One fixed contact per charger bay meets the pip of either an AA or an AAA cell; 400,000 a year. Datum in mm: top of the circuit board, midway between the solder slots, x positive away from the cell.
- Two plated slots, 1.9 long and 0.7 wide, 6 apart, in a 1.6 board.
- Pips bear at x -1.15: AA 16.6 up, AAA 14.3 up. They slide down into place from above.
- Opening in front of the contact: 6 wide at pip height.
- Plastic ribs behind, 1.4 wide at y ±3.3, with faces at x 0.25, from 11.6 up.
- Pocket ceiling 19.1 up.
- A temperature sensor, 3.6 wide, is glued to the back from 9.7 to 12.7 up, and needs a flat seat.
- Push 6 N; charging current 0.65 A.

Nothing here has to spring, because the ribs behind take the push. That frees the choice for a good conductor: brass C260, 0.5 mm thick, stamped and embossed in a progressive die, then nickel plated.

The plate is 8 mm wide, so its edges lie on both ribs, and 18.9 mm high, just under the pocket's ceiling. Two tails go into the board.

The two pips sit 2.3 mm apart in height, so one long dimple serves both. Its crest is 3 x 2 mm and stands 0.9 mm proud, which brings it to x -1.15 and fits through the 6 mm opening. Flanks at 45 degrees let a pip ride onto it from above. The dimple's foot ends at 13.05 mm, so the sensor keeps a flat seat below it. The top corners are rounded to 1 mm.

The part in FreeCAD (millimetres):

```python
"""Plus contact."""

import FreeCAD as App
import Part
from FreeCAD import Vector

AA_Z = 22.5
AAA_Z = 20.2
TAIL_W = 1.5
TAIL_L = 2.6
PLUS_T, PLUS_W, PLUS_H, PLUS_R, PLUS_TAILS = 0.5, 8, 18.9, 1, 6  # the plate stands within its own pads, off the ground copper
DIMPLE_L, DIMPLE_W, DIMPLE_H, DIMPLE_Z = 3, 2, 0.9, (AA_Z + AAA_Z) / 2
MAIN_Z = 5.9


def contact(height, width, thickness, tails):
    """A strip on two solder tails. Origin on the board, between the tails."""
    strip = Part.makeBox(thickness, width, height, Vector(-thickness / 2, -width / 2, 0))
    feet = [
        Part.makeBox(thickness, TAIL_W, TAIL_L, Vector(-thickness / 2, y - TAIL_W / 2, -TAIL_L))
        for y in (-tails / 2, tails / 2)
    ]
    return strip.multiFuse(feet).removeSplitter()


def dimple(side):
    base = side * PLUS_T / 2
    tip = base - DIMPLE_H
    z = DIMPLE_Z - MAIN_Z
    straight = DIMPLE_L - DIMPLE_W
    r_tip = DIMPLE_W / 2
    r_base = r_tip + DIMPLE_H

    # straight middle, with sides sloping at 45 degrees
    low = z - straight / 2
    section = Part.Face(Part.makePolygon([
        Vector(base, -r_base, low),
        Vector(base, r_base, low),
        Vector(tip, r_tip, low),
        Vector(tip, -r_tip, low),
        Vector(base, -r_base, low),
    ]))
    middle = section.extrude(Vector(0, 0, straight))

    # half a cone at each end
    high = z + straight / 2
    half = Part.Face(Part.makePolygon([
        Vector(base, 0, high),
        Vector(base, r_base, high),
        Vector(tip, r_tip, high),
        Vector(tip, 0, high),
        Vector(base, 0, high),
    ]))
    upper = half.revolve(Vector(0, 0, high), Vector(1, 0, 0), 180)
    lower = upper.copy()
    lower.rotate(Vector(0, 0, z), Vector(1, 0, 0), 180)
    return middle.multiFuse([upper, lower]).removeSplitter()


plate = contact(PLUS_H, PLUS_W, PLUS_T, PLUS_TAILS)
corners = [
    e for e in plate.Edges
    if e.BoundBox.ZMin > PLUS_H - 0.01 and e.BoundBox.YLength < 0.01
]
plate = plate.makeFillet(PLUS_R, corners)
plate = plate.fuse(dimple(-1)).cut(dimple(1)).removeSplitter()  # the long dimple that either pip bears on

result = plate
Part.show(result)
```
